A heated water bath empties through its floor into a hose that leads to a valve at the front. This part makes the connection. Sizes are from the floor's inside surface, at the centre of the outlet.

- The tank floor is 1.5 mm stainless 304; the joint must be permanent and tight.
- The hose has a 9.5 mm bore and runs forward horizontally, its axis 25 mm below the datum. It starts 22 mm in front of the outlet and needs at least 15 mm to grip, with a 6 mm clamp.
- The housing's base lies 46 mm below the datum.
- The valve's bore is 6.8 mm, and this part must not be narrower.
- Water up to 100 °C at about 0.02 bar.
- No puddle may stay round the outlet.
- 1,000 a year.

The hose sets the outside diameter: 10 mm stretches a 9.5 mm bore slightly, and the clamp does the rest. With a 1 mm wall the bore is 8 mm, wider than the valve. Stainless 304 tube welds to the floor and stands hot water.

One bend turns the flow from down to forward, so no elbow or extra joint is needed. Its centreline radius is 15 mm, which leaves 10 mm of straight tube at the top to pass the floor and take the weld. After the bend 25 mm stay straight. The hose covers 18 mm of that and the clamp sits wholly on round tube.

The upper end finishes flush with the inside of the floor, because a standing lip would hold back a puddle.

The model, in OpenSCAD:

```openscad
// Drain pipe.

$fn = 96;

T = 1.5;
DECK_Z = 296;
RIM_Z = DECK_Z + T;
TANK_H = 234;
FLOOR_Z = RIM_Z - TANK_H;
PIPE_D = 10;
PIPE_R = 15;
PIPE_L = 40;
KNOB_Z = 38.5;
eps = 0.01;

drop = KNOB_Z - FLOOR_Z;

// Round bar down from the origin, round the bend and out along -y
module rod(d, extra = 0) {
    translate([0, 0, drop + PIPE_R - eps])
        cylinder(d = d, h = -drop - PIPE_R + eps + extra);

    translate([0, -PIPE_R, drop + PIPE_R])
        rotate([0, 90, 0])
            rotate_extrude(angle = 90)
                translate([PIPE_R, 0])
                    circle(d = d);

    translate([0, -PIPE_R + eps, drop])
        rotate([90, 0, 0])
            cylinder(d = d, h = PIPE_L - PIPE_R + eps + extra);
}

module tube(bore, outside) {
    difference() {
        rod(outside);
        rod(bore, extra = 1);
    }
}

tube(PIPE_D - 2, PIPE_D);
```
